Round a 56 mm impeller that turns clockwise from above at 9,000 rpm, this housing collects a robot vacuum's air and leads it to the vent; 200,000 a year. Heights run from the floor, the rest from the fan's axis: the impeller's blades span z 16.6 to 28 round a hollow hub, inside 35 mm across at its foot and 31 mm at z 24.6, with a ceiling at z 27 and a 5 mm boss down to z 25, that leaves room for the motor, 24.4 mm across and 12.3 mm long, whose face at z 23 has a 6 mm boss and two M2 threads at x ±8.5. The underside of a cover closes it at z 29, rising to 38.4 near the vent; posts stand at z 27 at (22.5,-31.5), (-25,-31.5), (-38.5,16) and at z 36.4 at (82,25.2), (80,74.5), a socket board with screws reaches z 23 at (97,88), and ten slots, 45 mm across in all, open from z 22 to 36.8 in the shell, which is round about (0,59) and whose inside leans from (111,67) at their foot to (105,66) at their top.

The spiral, duct and motor mount have to line up with each other, so they are one ABS moulding with 1.6 mm walls, open at the top for the cover.

The spiral is made of four arcs, each 2 mm larger in radius than the last, from 30.5 to 36.5 mm. It starts about 2.5 mm from the blades and widens as air joins it.

A tower with a 25.4 mm bore stands inside the hub. The motor hangs under its 1.6 mm top on two screws, which saves 9 mm of height over a motor hung under the housing's floor, with its face at z 14.

The duct spreads over all ten slots and climbs 9.4 mm on the way. Its underside then lies at z 23.4, just above the socket board's screws. The price is that its floor is at z 25, so the lowest 3 mm of the slots carry no air. It ends 0.3 mm from the shell. Five ears, 2 mm thick, rest on the posts.

The part in OpenSCAD (millimetres):

```openscad
// Scroll.

$fn = 96;
eps = 0.01;

WALL = 2;  // outer housings
THIN = 1.6;  // inner housings
DRAFT = 0.7;  // degrees
SLOPE = tan(DRAFT);
CLEAR_D = 2.9;
EAR_D = 7;
RADIUS = 115;
HEIGHT = 77;
SEAM = 15;
CROWN_R = 195;
SHOULDER_R = 56;
RING_R = 85.5;
SEAM_GAP = 1.2;
JOINT_Z = 50;
FAN = [0, -59];
SCROLL_Z0 = 14;
SCROLL_Z1 = 29;
SCROLL_R = 30.5;
SCROLL_STEP = 2;
TONGUE_ANGLE = 45;
// it spreads over all ten slots
DUCT_REAR = [[60, 22], [118, 46]];
DUCT_FRONT = [110, 100];
DUCT_KNEE = 54;
// it climbs from the knee to x 76, runs on level, and ends this far from the shell
DUCT_RAMP = 76;
DUCT_RISE = 9.4;
DUCT_GAP = 0.3;
SCROLL_SCREWS = [[22.5, -31.5], [-25, -31.5], [-38.5, 16]];
DUCT_SCREWS = [[82, 25.2], [80, 74.5]];
BLOWER_SCREWS = concat(SCROLL_SCREWS, DUCT_SCREWS);
FAN_MOTOR_D = 24.4;
FAN_MOTOR_Z = 23;
FAN_SCREW_X = 8.5;

ARC_STEPS = 36;  // facets of each arc in the spiral's outline
step = SCROLL_STEP / 2;
centres = [[step, -step], [-step, -step], [-step, step], [step, step]];
duct_start = [DUCT_KNEE, step + SCROLL_R + 3 * SCROLL_STEP];

function polar(radius, angle, centre = [0, 0]) = centre + radius * [cos(angle), sin(angle)];
function unit(v) = v / norm(v);
function left(v) = [-v.y, v.x];

function arc(centre, radius, start, end, last = ARC_STEPS) =
    [for (i = [0:last]) polar(radius, start + (end - start) * i / ARC_STEPS, centre)];

// A rounded corner on the way from a to b.
function bend(a, corner, b, radius) =
    let (
        u = unit(a - corner),
        v = unit(b - corner),
        half = acos(u * v) / 2,
        centre = corner + unit(u + v) * radius / sin(half),
        from = corner + u * radius / tan(half) - centre,
        start = atan2(from.y, from.x),
        turn = (cross(u, v) < 0 ? 1 : -1) * (180 - 2 * half)
    )
    arc(centre, radius, start, start + turn);

// Moves every side of a clockwise outline outwards.
function grown(path, by) =
    let (n = len(path))
    [for (i = [0:n - 1])
        let (
            a = unit(path[i] - path[(i + n - 1) % n]),
            b = unit(path[(i + 1) % n] - path[i])
        )
        path[i] + by * left(a + b) / (1 + a * b)];

// Height of the crown at that radius.
function dome(radius) = HEIGHT - CROWN_R + sqrt(pow(CROWN_R, 2) - pow(radius, 2));

// Centre of the shell's skin, from the seam up to the ring, as (radius, height).
function shoulder_centre() =
    let (
        ring = RING_R + SEAM_GAP / 2,
        low = [RADIUS, SEAM],
        high = [ring, dome(ring)],
        chord = high - low
    )
    (low + high) / 2 + sqrt(pow(SHOULDER_R, 2) - pow(norm(chord) / 2, 2)) * left(unit(chord));

// Points of (radius, height) that lie so far under the skin.
function under_shoulder(depth, heights) =
    let (centre = shoulder_centre())
    [for (z = heights) [centre.x + sqrt(pow(SHOULDER_R - depth, 2) - pow(z - centre.y, 2)), z]];

// The spiral and its duct, clockwise; the duct runs on past the shell, where it is cut off.
function scroll_outline() =
    let (
        knee = DUCT_REAR[0],
        rear = DUCT_REAR[1],
        tip = polar(SCROLL_R, TONGUE_ANGLE, centres[0]),
        // the rounded tongue touches the first turn and the duct's rear wall
        round = THIN + 0.8,
        along = unit(knee - tip),
        up = left(along),
        rise = (tip - centres[0]) * up - round,
        reach = rise * up + sqrt(pow(SCROLL_R + round, 2) - pow(rise, 2)) * along,
        tongue = atan2(reach.y, reach.x),
        turns = [[tongue, 0], [0, -90], [-90, -180], [180, 90]]
    )
    concat(
        [for (k = [0:3])
            each arc(centres[k], SCROLL_R + k * SCROLL_STEP, turns[k][0], turns[k][1], ARC_STEPS - 1)],
        [[step, duct_start.y]],
        bend([step, duct_start.y], duct_start, DUCT_FRONT, 10),
        [DUCT_FRONT, rear],
        bend(rear, knee, tip, 10),
        arc(centres[0] + reach, round, atan2(up.y, up.x), tongue + 180, ARC_STEPS - 1)
    );

// The nearest points on the outside of a turn and of a straight side.
function on_turn(at, k) =
    centres[k] + (SCROLL_R + k * SCROLL_STEP + THIN) * unit(at - centres[k]);
function on_side(at, a, b) =
    let (out = left(unit(b - a)))
    at - ((at - a) * out - THIN) * out;

module discs(d, points = [[0, 0]]) {
    for (p = points) translate(p) circle(d = d);
}

// A round-ended strip between two points.
module strip(start, end, width) {
    hull() discs(width, [start, end]);
}

// A clockwise outline that narrows by the draft from height wide down to height narrow.
module drafted(outline, wide, narrow) {
    n = len(outline);
    low = grown(outline, -SLOPE * (wide - narrow));
    polyhedron(
        points = concat(
            [for (p = low) [p.x, p.y, narrow]],
            [for (p = outline) [p.x, p.y, wide]]
        ),
        faces = concat(
            [[for (i = [n - 1:-1:0]) i], [for (i = [n:2 * n - 1]) i]],
            [for (i = [0:n - 1]) let (j = (i + 1) % n) each [[i, j, j + n], [i, j + n, i + n]]]
        ),
        convexity = 8
    );
}

// What lies between two heights that climb with the duct.
module climbing(z0, z1) {
    line = [[-2 * RADIUS, 0], [DUCT_KNEE, 0], [DUCT_RAMP, DUCT_RISE], [2 * RADIUS, DUCT_RISE]];
    rotate([90, 0, 0])
        linear_extrude(4 * RADIUS, center = true)
            polygon(concat(
                [for (p = line) p + [0, z0]],
                [for (i = [3:-1:0]) line[i] + [0, z1]]
            ));
}

// The duct's mouth follows the inside of the shell.
module within_shell() {
    skin = under_shoulder(WALL + DUCT_GAP, [SCROLL_Z0 - 1:1:JOINT_Z]);
    translate(-FAN)
        rotate_extrude($fn = 360)
            polygon(concat([[0, SCROLL_Z0 - 1]], skin, [[0, JOINT_Z]]));
}

// Each ear reaches from its screw to the nearest wall.
module blower_ears() {
    for (i = [0:2])
        strip(SCROLL_SCREWS[i], on_turn(SCROLL_SCREWS[i], i + 1), EAR_D);
    strip(DUCT_SCREWS[0], on_side(DUCT_SCREWS[0], DUCT_REAR[1], DUCT_REAR[0]), EAR_D);
    strip(DUCT_SCREWS[1], on_side(DUCT_SCREWS[1], duct_start, DUCT_FRONT), EAR_D);
}

// The scroll with its duct; with a wall, the room in it.
module scroll_body(wall) {
    over = wall + 1;
    intersection() {
        drafted(
            grown(scroll_outline(), THIN + 0.1 - wall + SLOPE * over),
            SCROLL_Z1 + DUCT_RISE + over,
            SCROLL_Z0 - 1
        );
        climbing(SCROLL_Z0 + wall, SCROLL_Z1 + wall);
    }
}

module climbing_pad(z0, z1) {
    intersection() {
        linear_extrude(HEIGHT) children();
        climbing(z0, z1);
    }
}

module scroll() {
    tower = FAN_MOTOR_D + 1;
    top = FAN_MOTOR_Z + THIN;
    floor_z = SCROLL_Z0 + THIN - eps;
    difference() {
        union() {
            intersection() {
                difference() {
                    union() {
                        scroll_body(0);
                        climbing_pad(SCROLL_Z1 - WALL, SCROLL_Z1)
                            difference() {
                                blower_ears();
                                discs(CLEAR_D, BLOWER_SCREWS);
                            }
                    }
                    scroll_body(THIN);
                }
                within_shell();
            }
            // the motor hangs in a tower inside the impeller
            rotate_extrude()
                polygon([
                    [0, floor_z],
                    [tower / 2 + THIN + 0.15, floor_z],
                    [tower / 2 + THIN, top - 0.8],
                    [tower / 2 + THIN - 0.8, top],
                    [0, top]
                ]);
        }
        depth = FAN_MOTOR_Z - SCROLL_Z0 + eps;
        translate([0, 0, SCROLL_Z0 - eps])
            cylinder(h = depth, r1 = tower / 2 + SLOPE * depth, r2 = tower / 2);
        // face of a size 300 motor
        translate([0, 0, FAN_MOTOR_Z - eps])
            linear_extrude(THIN + 2 * eps) {
                discs(6.2);
                discs(2.3, [[FAN_SCREW_X, 0], [-FAN_SCREW_X, 0]]);
            }
    }
}

scroll();
```
